In a leg exerciser, this block runs inside a hollow beam and carries a ball screw's thrust to a post above it. Measured from the screw's axis, the hollow is 69 mm wide and reaches from 16.5 mm below to 18.4 mm above at its side walls and 21 mm above in the middle. Each side has a guide channel 14 mm high, level with the axis, whose back is 44 mm out. Four acetal shoes, 16 long, 13.7 high and 13.8 mm thick, run in these channels and are held by M4 screws. The nut has a body 24 mm in diameter and 30 long, and a flange 40 wide, 30 high and 10 thick with screw holes 16 mm to each side. The post's foot rests 15 mm above the axis on four M4 screws, 26 mm apart lengthwise and 33 across. Its pivot, 52 mm above the axis, takes up to 1,060 N along the beam. Travel is at least 580 mm between end blocks 662 mm apart; 400 are needed a year.

The thrust acts 52 mm above the screw, so it tilts the block with 1,060 × 0.052 = 55 N m. I put the shoes 51 mm apart lengthwise, which makes about 540 N on each. The block is 72 mm long and leaves 590 mm of travel.

It is milled from 6061-T6 flat bar, 64 x 30 mm. A groove 2 mm deep and 13.75 mm high along each side holds the shoes level and takes their load off the screws. Its floor is 30 mm from the axis, so the shoes stop 0.2 mm short of the channel's back.

The nut must not fight the guides. It sits in a 25 mm bore, half a millimetre clear all round, and only two M3 threads beside it hold the flange. They take shoulder screws, whose 4 mm shoulders stand on washers 7 mm across and 0.5 mm thick and leave the flange 0.1 mm of play. The flange bears only on these washers, level with the screw's axis, and not on the block's face, so the nut can shift and rock and passes on thrust alone. A bay 42 mm wide and 16 mm deep takes flange and screw heads within the block's length. Beyond the nut the bore narrows to 16 mm, which clears the 12 mm screw.

The part in CadQuery (millimetres):

```python
"""Carriage."""

import cadquery as cq

SCREW_D = 12
CARRIAGE_X, CARRIAGE_HALF, CARRIAGE_H = (-52, 20), 32, 30
NUT_FACE = -36
NUT_L = 30
NUT_PCD = 32
NUT_BAY = 42
NUT_ROOM = 25
SHOE_X = (-41.5, 9.5)
SHOE_H = 13.7
SHOE_GROOVE = (SHOE_H + 0.05, 2)  # its walls carry the shoes and keep them level
POST_SCREWS = [(x, y) for x in (-16, 10) for y in (-16.5, 16.5)]
SIDES = (1, -1)  # toward +y and toward -y

NUT = cq.Workplane("YZ", origin=(NUT_FACE, 0, 0))
NUT_HOLES = [(s * NUT_PCD / 2, 0) for s in SIDES]

back, front = CARRIAGE_X
half = CARRIAGE_HALF
carriage = (
    cq.Workplane("XY")
    .polyline([
        (front, half), (back, half), (back, NUT_BAY / 2), (NUT_FACE, NUT_BAY / 2),
        (NUT_FACE, -NUT_BAY / 2), (back, -NUT_BAY / 2), (back, -half), (front, -half),
    ])
    .close()
    .extrude(CARRIAGE_H / 2, both=True)
)
carriage = carriage.cut(
    cq.Workplane("XY")
    .pushPoints([((back + front) / 2, s * CARRIAGE_HALF) for s in SIDES])
    .box(front - back, 2 * SHOE_GROOVE[1], SHOE_GROOVE[0])
)
carriage = (
    carriage
    .cut(NUT.circle(NUT_ROOM / 2).extrude(NUT_L + 1))
    .cut(NUT.circle((SCREW_D + 4) / 2).extrude(front - back))
    .cut(NUT.pushPoints(NUT_HOLES).circle(3 / 2).extrude(9))
)
for s in SIDES:
    carriage = carriage.cut(
        cq.Workplane("XZ", origin=(0, s * (CARRIAGE_HALF - SHOE_GROOVE[1]), 0))
        .pushPoints([(x, 0) for x in SHOE_X])
        .circle(4 / 2)
        .extrude(s * 12)
    )
carriage = carriage.cut(
    cq.Workplane("XY", origin=(0, 0, CARRIAGE_H / 2))
    .pushPoints(POST_SCREWS)
    .circle(4 / 2)
    .extrude(-8.5)
)

result = carriage
```
